One gear is to serve in three places of a floor robot: once in each wheel drive and once in the roller drive. It steps the motor's speed down and passes the torque on.

It turns on a fixed 2 mm pin between two bosses 6.6 mm apart; the lower boss is z = 0. A 12-tooth pinion of module 0.6, shifted +0.3, drives it at a centre distance of 13.8 mm and covers z = 0 to 3 mm. It drives a gear of module 0.8, shifted -0.3, that starts at z = 3.35 mm. In the wheel drives this has 28 teeth at 16 mm; in the roller drive it has 20 teeth at 12.8 mm and goes on past z = 6.6 mm.

The roller drive is the harder one: 2,800 rpm, with 92 N mm on this gear at a jam. The mating gears are acetal, except for the roller motor's nylon pinion. All run in grease. We need 300,000 a year.

The centre distances settle the teeth: 2 × 13.8 / 0.6 - 12 = 34 on the wheel. On the pinion, both 2 × 16 / 0.8 - 28 and 2 × 12.8 / 0.8 - 20 give 12, so one gear fits all three places. The shifts mirror those of the mates: -0.3 on the wheel and +0.3 on the pinion, which thickens its small teeth.

Wheel and pinion are one injection moulding in PA6, since most of the mates are acetal and unlike plastics wear each other less. All teeth lie in one mould half, so they stay true to each other.

The wheel is 2.8 mm wide and the pinion 3.5 mm, which leaves 0.3 mm of end play. The bore is 2.1 mm. At a jam the pinion's teeth carry 92 / 4.8 = 19 N over 3.1 mm. With a form factor of 0.28 that is 27 MPa, which PA6 stands for short stalls if the roots of the teeth are round. In a sharp corner between flank and root the stress would be far higher, and a crack could start there. So the roots have a radius of 0.2 mm on the pinion and 0.15 mm on the wheel; the mates' tips leave just that much room.

CAD program (CadQuery, mm):

```python
"""Second gear."""

from math import acos, cos, degrees, hypot, pi, radians, sin, tan
import cadquery as cq


def step(at, length, angle):
    return at[0] + length * cos(radians(angle)), at[1] + length * sin(radians(angle))


BACKLASH = 0.12
ROOT_RADIUS = 0.25  # in modules; as much as the clearance at the mates' tips
FINE_WHEEL = (0.6, 34, -0.3)
COARSE_PINION = (0.8, 12, 0.3)
WHEEL_FACE = 2.8
PINION_FACE = 3.5
GEAR_BORE = 2.1


def teeth(module, count, shift, width):
    """Involute teeth of 20 degrees, one of them on the x axis."""
    pitch = module * count / 2
    base, root, tip = pitch * cos(radians(20)), pitch - module * (1.25 - shift), pitch + module * (1 + shift)
    involute = lambda r: tan(acos(base / r)) - acos(base / r)
    half = lambda r: degrees((module * (pi / 2 + 2 * shift * tan(radians(20))) - BACKLASH / 2) / (2 * pitch) + involute(pitch) - involute(r))
    foot = max(base, root + 0.2)
    flank = [(root, half(foot)), (foot, half(foot)), ((foot + tip) / 2, half((foot + tip) / 2)), (tip, half(tip))]
    profile = cq.Workplane("XY")
    for k in range(count):
        up, down = ([step((0, 0), r, k * 360 / count + way * a) for r, a in flank] for way in (-1, 1))
        profile = profile.lineTo(*up[0]) if k else profile.moveTo(*up[0])
        profile = (
            profile.lineTo(*up[1])
            .threePointArc(up[2], up[3])
            .lineTo(*down[3])
            .threePointArc(down[2], down[1])
            .lineTo(*down[0])
        )
    return (
        profile.close()
        .extrude(width)
        .edges("|Z")
        .filter(lambda e: hypot(e.Center().x, e.Center().y) < root + 0.01)
        .fillet(ROOT_RADIUS * module)  # a sharp root would crack
    )


wheel = FINE_WHEEL
pinion = COARSE_PINION
pinion_face = PINION_FACE

result = (
    teeth(*wheel, WHEEL_FACE)
    .union(teeth(*pinion, WHEEL_FACE + pinion_face))
    .faces(">Z")
    .workplane()
    .hole(GEAR_BORE)
)
```
